A hose barb with a taper R1/4 male thread has to screw into the side of a condenser's water jacket. Please design the connection that is welded on to receive it; there are two per condenser, 4,000 a year.

The jacket is a 304 stainless tube, 38 mm outside with a 1.2 mm wall. Its axis is your datum. An 11.5 mm hole is drilled radially through the wall, and your part sits square over it. It must end within 50 mm of the axis. Along the jacket, a pipe clamp needs everything beyond 15 mm from the hole's centre.

It carries mains water at up to 6.9 bar, tested at 9 bar, plus barb tightening and the tug of a hose. The barb seals in its thread with tape.

Sealing in the thread means that no washer face is needed, so the body can be a slim 16 mm. That leaves 1.4 mm of wall outside the Rp1/4 thread's 13.157 mm major diameter. Pressure on the barb is slight: 0.9 MPa over that diameter is 122 N at test. Barb tightening and hose tug are still to be tested on this thin wall.

I turn it from 18 mm bar in 304, like the jacket. The bar's full diameter remains at the foot as a lip, which melts into the jacket as the weld bead. A milled saddle of 19 mm radius seats it.

The thread runs 12 mm deep from the end, with a 13.6 mm countersink at its mouth. It stops 8.5 mm above the lip, away from the weld. This puts the end 41.5 mm from the jacket's axis. An 11.5 mm bore runs right through, matching the hole in the jacket, and the outer edge has a 0.5 mm chamfer.

CAD program (CadQuery, mm):

```python
"""Water socket. Along z; the shell's axis is its x axis."""

import cadquery as cq

SHELL_D = 38
SOCKET_D = 16
SOCKET_REACH = 41.5  # from the shell's axis
SOCKET_BREAK = 0.5
FOOT_D = 18  # a lip round the foot, which is fused to the shell as the weld's bead
FOOT_KNEE, FOOT_TOP = 18.5, 21  # the lip's slope, from the shell's axis
THREAD_D = 13.157  # Rp1/4 to ISO 7-1: taper R1/4 barbs seal in the thread, with tape
THREAD_L = 12  # full thread
THREAD_LEAD_D = 13.6  # countersink
PORT_D = 11.5  # the thread's core, and the hole in the shell

socket = (
    cq.Workplane("XY")
    .circle(SOCKET_D / 2)
    .extrude(SOCKET_REACH)
    .faces(">Z")
    .edges()
    .chamfer(SOCKET_BREAK)
)

# Weld lip
lip = (
    cq.Workplane("XZ")
    .polyline([
        (0, 0),
        (FOOT_D / 2, 0),
        (FOOT_D / 2, FOOT_KNEE),
        (SOCKET_D / 2, FOOT_TOP),
        (0, FOOT_TOP),
    ])
    .close()
    .revolve(360, (0, 0), (0, 1))
)

socket = (
    socket.union(lip)
    .faces(">Z")
    .workplane(origin=(0, 0, SOCKET_REACH))
    .hole(PORT_D)
    .faces(">Z")
    .workplane(origin=(0, 0, SOCKET_REACH))
    .cskHole(THREAD_D, THREAD_LEAD_D, 90, depth=THREAD_L)
)

# Saddle
shell = cq.Workplane("YZ").circle(SHELL_D / 2).extrude(FOOT_D, both=True)

result = socket.cut(shell)
```
